In a bench vise, this fixed nut takes the whole pull of the clamping screw and passes it to the base. The datum is the front end of a pocket in the base, at the level of the base's running surface.

- Screw: Tr 16 x 4, right hand, axis 14 mm up; the start angle is free. At full opening its full thread ends 45.5 mm behind the datum.
- Pocket: 60 x 18 mm, round ends, 8 mm deep.
- Holding screw: M6 from below, 51 mm behind the datum, reaching 11.5 mm above the pocket's floor.
- A channel, 24 mm wide and 27 high inside, slides over the nut along the running surface.
- The nut enters through a tunnel 35.3 mm high and must be replaceable.
- Load: 11.9 kN forward, on a greased thread.
- 4,000 a year.

A steel screw runs well in iron, and the shape is a block with a tail, so I sand cast it in ductile iron and machine the key and thread.

The thread is 40 mm long, within the 45.5 mm that stay engaged at full opening. About 9.75 turns at 88 mm² each give 858 mm², so the flanks see 14 MPa. The block is 22 mm wide and its top lies 25 mm up. That leaves 1 mm each side and 2 mm above inside the channel, with 2.75 mm of iron above and beside the thread, less at the rounded rear edge.

The key is 59.8 x 17.8 mm and stands on the pocket's floor. The block's underside stays 1 mm clear of the running surface, so the floor alone sets the height. The key's front end carries 11.9 kN on 17.8 x 8 mm: 84 MPa. The pull tries to tip the nut, so a tail runs back under the screw, with 2 mm of clearance, to the M6 hole.

The part in FreeCAD (millimetres):

```python
"""Nut. Front face on z = 0, thread along Z, key toward -Y.

The origin lies on the screw's axis, 14 mm above the brief's datum; +Y is up and +Z forward.
"""

from math import radians, sqrt, tan
import FreeCAD as App
import Part
from FreeCAD import Vector

FRONT_X = 42
AXIS_H = 14
THRUST_T = 3
SCREW_D, PITCH, FLANK, CREST_GAP, GROOVE_TIP = 16, 4, 15, 0.25, 1.4  # ISO 2904 Tr 16 x 4 7H/7e, self-locking
SCREW_L = 215
NUT_X, NUT_L, NUT_W, NUT_CHAMFER, TAIL_H = -8, 40, 22, 1, 4  # iron nut, a spare part; its tail lies under the screw
KEY_L, KEY_W, KEY_T, KEY_PLAY, KEY_CLEAR = 60, 18, 8, 0.2, 1  # its key sits in a pocket of the runway
CAST_STOCK, CAST_DRAFT, CAST_R = 2, 1.5, 3  # its casting
HOLD_D = 6
HANDLE_ANGLE = 34.5
HEAD_X = FRONT_X + THRUST_T
KEY_X, HOLD_X = NUT_X - KEY_L / 2, NUT_X - KEY_L + KEY_W / 2
NUT_BORE = SCREW_D - PITCH
NUT_ROOT_D = SCREW_D + 2 * CREST_GAP
NUT_PHASE = (HEAD_X - SCREW_L - NUT_X + PITCH * (0.5 - HANDLE_ANGLE / 360)) % PITCH  # its groove meets the screw's crest


def thread_groove(root_d, mouth_d):
    """One right-hand turn of the trapezoidal groove about Z."""
    tip = GROOVE_TIP / 2
    mouth = tip + abs(mouth_d - root_d) / 2 * tan(radians(FLANK))
    helix = Part.Wire(Part.makeHelix(PITCH, PITCH, root_d / 2))
    corners = [
        Vector(root_d / 2, 0, -tip),
        Vector(mouth_d / 2, 0, -mouth),
        Vector(mouth_d / 2, 0, mouth),
        Vector(root_d / 2, 0, tip),
    ]
    profile = Part.makePolygon([*corners, corners[0]])
    return helix.makePipeShell([profile], True, True)


def casting_outline(depth):
    """Rounded outline of the casting at a depth from its middle plane, drawn in by the draft."""
    inset = depth * tan(radians(CAST_DRAFT))
    sole, tail, rear = -AXIS_H - KEY_T - CAST_STOCK + inset, TAIL_H - AXIS_H - inset, -KEY_L - CAST_STOCK + inset
    front, top, back = CAST_STOCK - inset, NUT_W / 2 - inset, -NUT_L + inset
    outer, inner = CAST_R - inset, CAST_R + inset
    corners = [
        (front, sole, outer),
        (front, top, outer),
        (back, top, outer),
        (back, tail, inner),
        (rear, tail, outer),
        (rear, sole, outer),
    ]
    points = [Vector(-depth, y, z) for z, y, r in corners]
    arcs = []
    for i, (z, y, r) in enumerate(corners):
        point = points[i]
        before = (points[i - 1] - point).normalize() * r
        after = (points[(i + 1) % len(points)] - point).normalize() * r
        middle = point + (before + after) * (1 - sqrt(0.5))
        arcs.append((point + before, middle, point + after))
    edges = []
    for i, arc in enumerate(arcs):
        edges.append(Part.Arc(*arc).toShape())
        edges.append(Part.LineSegment(arc[2], arcs[(i + 1) % len(arcs)][0]).toShape())
    return Part.Wire(edges)


def nut_casting():
    """Parted on its middle plane, with stock on the front and round the key."""
    half = Part.makeLoft([casting_outline(0), casting_outline(NUT_W / 2)], True, True)
    side = min(half.Faces, key=lambda face: face.CenterOfMass.x)
    half = half.makeFillet(CAST_R / 2, side.Edges)
    return half.fuse(half.mirror(Vector(0, 0, 0), Vector(1, 0, 0)))


sole = -AXIS_H - KEY_T

# front and sole machined flat
machined = Part.makeBox(2 * NUT_W, 2 * NUT_W, 2 * KEY_L, Vector(-NUT_W, sole, -2 * KEY_L))

# milled round the key
key_z = KEY_X - NUT_X
key_r = (KEY_W - KEY_PLAY) / 2
key_front = key_z + (KEY_L - KEY_PLAY) / 2 - key_r
key_rear = key_z - (KEY_L - KEY_PLAY) / 2 + key_r
key_outline = [
    Part.LineSegment(Vector(-key_r, sole, key_rear), Vector(-key_r, sole, key_front)),
    Part.Arc(Vector(-key_r, sole, key_front), Vector(0, sole, key_front + key_r), Vector(key_r, sole, key_front)),
    Part.LineSegment(Vector(key_r, sole, key_front), Vector(key_r, sole, key_rear)),
    Part.Arc(Vector(key_r, sole, key_rear), Vector(0, sole, key_rear - key_r), Vector(-key_r, sole, key_rear)),
]
key = Part.Face(Part.Wire([curve.toShape() for curve in key_outline])).extrude(Vector(0, KEY_T + KEY_CLEAR, 0))
milling = Part.makeBox(2 * KEY_W, KEY_T + KEY_CLEAR, 2 * KEY_L, Vector(-KEY_W, sole, key_z - KEY_L)).cut(key)
hold = Part.makeCylinder(HOLD_D / 2, AXIS_H + KEY_T, Vector(0, sole, HOLD_X - NUT_X), Vector(0, 1, 0))

bore = Part.makeCylinder(NUT_BORE / 2, KEY_L, Vector(0, 0, 0), Vector(0, 0, -1))
mouth_r = NUT_BORE / 2 + NUT_CHAMFER
countersink = Part.makeCone(mouth_r, 0, mouth_r, Vector(0, 0, 0), Vector(0, 0, -1))

groove = thread_groove(NUT_ROOT_D, NUT_BORE - 1)
thread = [groove.translated(Vector(0, 0, NUT_PHASE - z)) for z in range(0, NUT_L + 3 * PITCH, PITCH)]

result = nut_casting().common(machined).cut(milling).cut(hold).cut(bore.fuse(countersink)).cut(thread)
Part.show(result)
```
